The drone's 20 L spray tank is filled many times a day by people in gloves. It needs a cap that opens with a short turn, seals against slopping pesticide and carries the tank's breather.

Datum: the top of the filler neck's rim, on its axis. The neck is 96 mm outside and 89 mm inside at the rim. Four lugs stand out from it to a radius of 51 mm, each 48 degrees long and 3 mm thick, with their undersides 9 mm below the rim. A stop 3 mm deep hangs under one end of each, the clockwise end seen from above. The seal is a soft sponge ring, 84.1 x 95.5 x 4 mm, which must stay on the cap and be squeezed by about a third. The breather has an M12 stem with a nut inside.

Sun, fertiliser and pesticide all reach it. Volume is 30,000 a year.

Polypropylene stands up to the chemicals and moulds cheaply. Plain grades turn brittle in the sun and could crack, so it must be a UV-stabilised one. The cap is one piece, made in a mould without slides: windows above its four inner lugs let the tool form their upper faces straight through.

Those lugs are 38 degrees long and drop through the neck's 42-degree gaps. Turned by 44 to 48 degrees, they pass under the neck's lugs and meet the stops. A ramp on each, 1.7 mm deep over 11 mm, draws the cap down. The roof's underside then stands 2.7 mm above the rim, which squeezes the 4 mm ring by 1.3 mm.

A thin lip under the roof, 86 mm across and 6 mm deep, holds the ring by stretching it, so no glue is needed. The roof is 3 mm thick, with a 12.4 mm hole for the breather.

For wet gloves there are four ribs on top, 5 mm high, and eight grips round the skirt.

The model, in FreeCAD:

```python
"""Tank cap, as it sits when shut. The origin is on the neck's axis, 32 mm below the rim; Z points up out of the tank."""

import math
import FreeCAD as App
import Part
from FreeCAD import Vector

NECK_D = 96
NECK_H = 32
CAP_FOOT = 20
CAP_TOP = 37.7
LUG_Z = 23
CAP_LUG = 38
ORIGIN = Vector(0, 0, 0)
UP = Vector(0, 0, 1)


def slope(angle):
    return math.tan(math.radians(angle))


def rect(x0, x1, y0, y1, r, z):
    """A rectangular wire with corners of radius r."""
    centres = [(x1 - r, y1 - r), (x0 + r, y1 - r), (x0 + r, y0 + r), (x1 - r, y0 + r)]
    arcs = [Part.makeCircle(r, Vector(x, y, z), UP, 90 * k, 90 * k + 90) for k, (x, y) in enumerate(centres)]
    edges = []
    for k, arc in enumerate(arcs):
        following = arcs[(k + 1) % 4]
        start = arc.valueAt(arc.LastParameter)
        end = following.valueAt(following.FirstParameter)
        edges += [arc, Part.makeLine(start, end)]
    return Part.Wire(edges)


def pad(x0, x1, y0, y1, z0, z1, draft, r):
    """A rounded block from z0 to z1. It has its size at z0 and tapers away from there."""
    inset = (z1 - z0) * slope(draft)
    foot = rect(x0, x1, y0, y1, r, z0)
    top = rect(x0 + inset, x1 - inset, y0 + inset, y1 - inset, r - inset, z1)
    return Part.makeLoft([foot, top], True, True)


def revolved(profile, angle=360):
    """A profile of (radius, z), revolved about Z."""
    points = [Vector(x, 0, z) for x, z in profile]
    return Part.Face(Part.makePolygon(points + points[:1])).revolve(ORIGIN, UP, angle)


def polar(shape, count, start=0):
    """Copies of a shape, evenly spaced about Z."""
    return [shape.rotated(ORIGIN, UP, start + k * 360 / count) for k in range(count)]


CAP_LIP, GASKET, GASKET_SQUEEZE = NECK_D - 10, (NECK_D - 11.9, NECK_D - 0.5, 4), 1.3  # the gasket is stretched over the lip


def quarters(profile, start, angle):
    """Four like arcs of a revolved profile."""
    return polar(revolved(profile, angle), 4, start)


r, lip, roof = NECK_D / 2, CAP_LIP / 2, NECK_H + GASKET[2] - GASKET_SQUEEZE

cap = revolved([(r + 3.6, CAP_FOOT), (r + 7.5, CAP_FOOT), (r + 7.4, LUG_Z), (r + 6, LUG_Z), (r + 5.7, CAP_TOP), (6.2, CAP_TOP), (6.15, roof), (lip - 1.5, roof),
                (lip - 1.4, roof - 6), (lip - 0.08, roof - 6), (lip, roof), (r + 3.3, roof)])
rim = [e for e in cap.Edges if isinstance(e.Curve, Part.Circle) and abs(e.Curve.Radius - (r + 5.7)) < 1e-4]
cap = cap.makeFillet(2, rim).rotated(ORIGIN, UP, 50)

lugs = quarters([(r + 0.4, CAP_FOOT), (r + 4, CAP_FOOT), (r + 4, LUG_Z), (r + 0.5, LUG_Z)], 0, CAP_LUG)
cap = cap.fuse(lugs).removeSplitter()

points = [Vector(r - 4, y, z) for y, z in [(-0.3, LUG_Z - 1.7), (11, LUG_Z), (11, LUG_Z + 1), (-0.3, LUG_Z + 1)]]
ramp = Part.Face(Part.makePolygon(points + points[:1])).extrude(Vector(8, 0, 0))
ramp = ramp.common(Part.makeCone(r + 2.8, r + 3.3, LUG_Z + 1).rotated(ORIGIN, UP, 45))
cap = cap.cut(polar(ramp, 4)).removeSplitter()  # leads each lug under the neck's and draws the cap down on its gasket

windows = quarters([(r + 0.2, roof), (r + 3.3, roof), (r + 3.6, CAP_TOP), (r - 0.1, CAP_TOP)], -1, CAP_LUG + 2)  # windows over the lugs
cap = cap.cut(windows).removeSplitter()
windows = quarters([(r + 2, LUG_Z), (r + 3.6, LUG_Z), (r + 3.9, CAP_TOP + 1), (r + 2, CAP_TOP + 1)], -1, CAP_LUG + 2)
cap = cap.cut(windows).removeSplitter()

grip = pad(r + 4.5, r + 7.2, -1.8, 1.8, LUG_Z - 1, roof + 1, 1, 1)  # grips
cap = cap.fuse(polar(grip, 8, 22.5)).removeSplitter()
rib = pad(16, r, -1.4, 1.4, CAP_TOP - 1, CAP_TOP + 5, 2, 1)
cap = cap.fuse(polar(rib, 4, 64)).removeSplitter()

result = cap
Part.show(result)
```
